House four mains clamps, up to 415 V between neighbours, in one insulating block. Origin: row centre, on the screw axes, at the contact bars' top; x across, y toward the wires, z up the screws. Poles x ±4.75, ±14.25.

Each pole, loaded from behind:
- steel cage 6.3 wide, y ±2.5, z −6.91 to 3.6, rising 3;
- M3×8 screw, tip on the bar, head 5.6×1.8, to stay captive; blade 4 wide;
- bar 3×0.91, tip y 4.1, leg down at y −3.5.

Around it:
- circuit board top z −8.1; edge notches from |x| 18.8 outward, y −6.1 to −2.7;
- housing: x ±20.7, y 8.1, z 11.8; wire holes 5.2 mm at z −2.4;
- a lid closes the back at y −4.8, with two studs 1.5 mm thick, 2.5 long, at x ±9.5, z 9.5, to be gripped.

Wires are ferruled, to 2.5 mm². Tightening torque 0.5 N·m. To 55 °C, flame-retardant; 50,000 yearly.

Torque decides the material. 0.5 N·m on a cage 5 mm long presses on the pocket walls with about 100 N at each end, so I use PA6-GF30 V0, which is stiff and flame-retardant. Between the pockets 2.8 mm of it remains.

All pockets open to the back, so cage, bar and screw go in as one and the tool needs no slide for them. Each cage has 0.18 mm of play a side at its back end and, as the pocket tapers, 0.14 mm at its front end. Above the screw head the way narrows to 4.4 mm: a 4 mm blade passes and the 5.6 mm head doesn't.

At the front, octagonal funnels narrow from 5.2 to 3 mm and lead the ferrule under the bar. Air slots 1.9 mm wide between the funnels separate the phases, and coring keeps the sections even.

Two pegs enter the board's notches. The lid's studs press into hexagonal holes, 1.46 mm across flats: the flats grip, and the corners take the crushed plastic.

The model, in FreeCAD:

```python
"""Voltage carrier."""

import math
import FreeCAD as App
import Part
from FreeCAD import Vector

SEAM_Z = 37.5  # the housing's seam; this, SUPPLY_Z and POLE_Z count from the housing's back
DRAFT = 0.5
SHUT_OFF = 3
PLAY = 0.2
BOARD_T = 1.6
SUPPLY_Z = 16
SUPPLY_TOP = SUPPLY_Z + BOARD_T


class M3:
    d, length, head, head_h, blade = 3, 8, 5.6, 1.8, 4


POLE_Z = 25.7
VOLT_PITCH = 9.5
VOLT_X = [(i - 1.5) * VOLT_PITCH for i in range(4)]
CAGE_L = 5
CAGE_WALL = 1.5
GAP = 0.3
SNUG = 0.05
STRIP = 0.91
BAR_TIP = 4.1
TAIL_Y = -3.5
CARRIER_X, CARRIER_BACK, CARRIER_FACE, THROAT_Y, PEG_W, PEG_L = 20.5, -4.8, 7.9, BAR_TIP + 2 * SNUG, 1.3, 2
STUD_D = 1.5
STUD_TIGHT = 0.04
STUD_L = 2.5
STUD_Z = 9.5
CARRIER_FOOT, CARRIER_TOP = SUPPLY_TOP - POLE_Z, SEAM_Z - PLAY - POLE_Z
ACCESS = 2.2  # entries are so much wider than the screw, for the collars of DIN 46228-4 ferrules to 2.5 mm2


def both(half, middle=0):
    return middle - half, middle + half


def block(x, z, y, draft=DRAFT):
    """A block over the ranges x and z at y[0], which narrows toward y[1]."""
    wires = []
    for at, inset in [(y[0], 0), (y[1], abs(y[1] - y[0]) * math.tan(math.radians(draft)))]:
        x0, x1, z0, z1 = x[0] + inset, x[1] - inset, z[0] + inset, z[1] - inset
        wires.append(Part.makePolygon([Vector(x0, at, z0), Vector(x1, at, z0), Vector(x1, at, z1),
                                       Vector(x0, at, z1), Vector(x0, at, z0)]))
    return Part.makeLoft(wires, True, True)


def prism(x, z, size, sides, y, taper=0):
    """A regular prism along y with flats at the distance size on either side in x, which narrows toward y[1]."""
    wires = []
    for at, inset in [(y[0], 0), (y[1], abs(y[1] - y[0]) * math.tan(math.radians(taper)))]:
        radius = (size - inset) / math.cos(math.pi / sides)
        angles = [(i + 0.5) * 2 * math.pi / sides for i in range(sides)]
        points = [Vector(x + radius * math.cos(a), at, z + radius * math.sin(a)) for a in angles]
        wires.append(Part.makePolygon(points + points[:1]))
    return Part.makeLoft(wires, True, True)


def carrier_block():
    body = block(both(CARRIER_X), (CARRIER_FOOT, CARRIER_TOP), (CARRIER_BACK, CARRIER_FACE))
    above = Part.makeBox(60, 30, 10, Vector(-30, -10, 0))
    above.Placement = App.Placement(Vector(0, CARRIER_BACK, CARRIER_TOP), App.Rotation(Vector(1, 0, 0), -SHUT_OFF)) * above.Placement
    return body.cut(above)


def entry_z(screw):
    """The middle of the wire's opening, which is as high as the screw is thick."""
    return -STRIP - screw.d / 2


def cage_size(screw):
    """Width, foot and top of the open cage, whose thread is 1.1 diameters long; its floor shuts the entry as it rises."""
    return screw.d + GAP + 2 * CAGE_WALL, -STRIP - 2 * screw.d, GAP + 1.1 * screw.d


def studs(poles):
    """The lid's studs go into the two outer partitions."""
    return [(x, STUD_Z) for x in both(sum(poles[-2:]) / 2)]


poles = VOLT_X
screw = M3

back, floor, throat, cone, face = CARRIER_BACK, CAGE_L / 2 + PLAY, THROAT_Y, THROAT_Y + 1.7, CARRIER_FACE
(cage_w, foot, top), seat, mouth = cage_size(screw), screw.length - PLAY, (screw.d + ACCESS) / 2

parts = []
for width, z, depth in [(cage_w + 2 * PLAY, (foot - 0.04, top + screw.d + GAP), floor),  # cage
                        (screw.d + 2 * PLAY, (0, screw.length), floor),  # shank
                        (screw.head + 2 * PLAY, (seat, screw.length + screw.head_h + GAP), screw.head / 2 + PLAY),  # head
                        (screw.d + 2 * PLAY, (CARRIER_FOOT - 1, 0), TAIL_Y + STRIP / 2 + SNUG),  # leg of the bar
                        (screw.blade + 2 * PLAY, (screw.length, CARRIER_TOP + 1), screw.head / 2 + PLAY)]:  # screwdriver
    parts.append(block(both(width / 2), z, (back, depth)))
parts.append(block(both((screw.d + GAP) / 2), (-STRIP, PLAY), (floor, throat), 0))  # the bar's tip rests here
for start, size, end, taper in [(face, mouth, cone, 1), (cone, mouth - 0.1, throat, 30), (cone, screw.d / 2, floor, 0)]:  # funnel
    parts.append(prism(0, entry_z(screw), size, 8, (start, end), taper))
pocket = parts[0].multiFuse(parts[1:]).removeSplitter()

body = carrier_block()
for z in [(1.2, CARRIER_TOP - 1.7), (CARRIER_FOOT + 1.1, entry_z(screw) - mouth - 1)]:  # coring
    body = body.cut(block(both(CARRIER_X - 1.3), z, (face, throat)))
for left, right in zip(poles, poles[1:]):
    if right - left > 2 * mouth + 4:  # air gap between the phases' funnels
        body = body.cut(block((left + mouth + 1.2, right - mouth - 1.2), (CARRIER_FOOT + 1.5, 2), (face, throat)))
for x in poles:
    body = body.cut(pocket.translated(Vector(x, 0, 0)))
for x in both(CARRIER_X - PEG_W / 2):  # pegs key it to the board
    body = body.fuse(block(both(PEG_W / 2, x), both(BOARD_T - PLAY, CARRIER_FOOT), (back, back + PEG_L)))
for x, z in studs(poles):  # the flats grip the lid's studs, and the corners take what they crush
    body = body.cut(prism(x, z, (STUD_D - STUD_TIGHT) / 2, 6, (back, back + STUD_L + 0.5)))

result = body.removeSplitter()
Part.show(result)
```
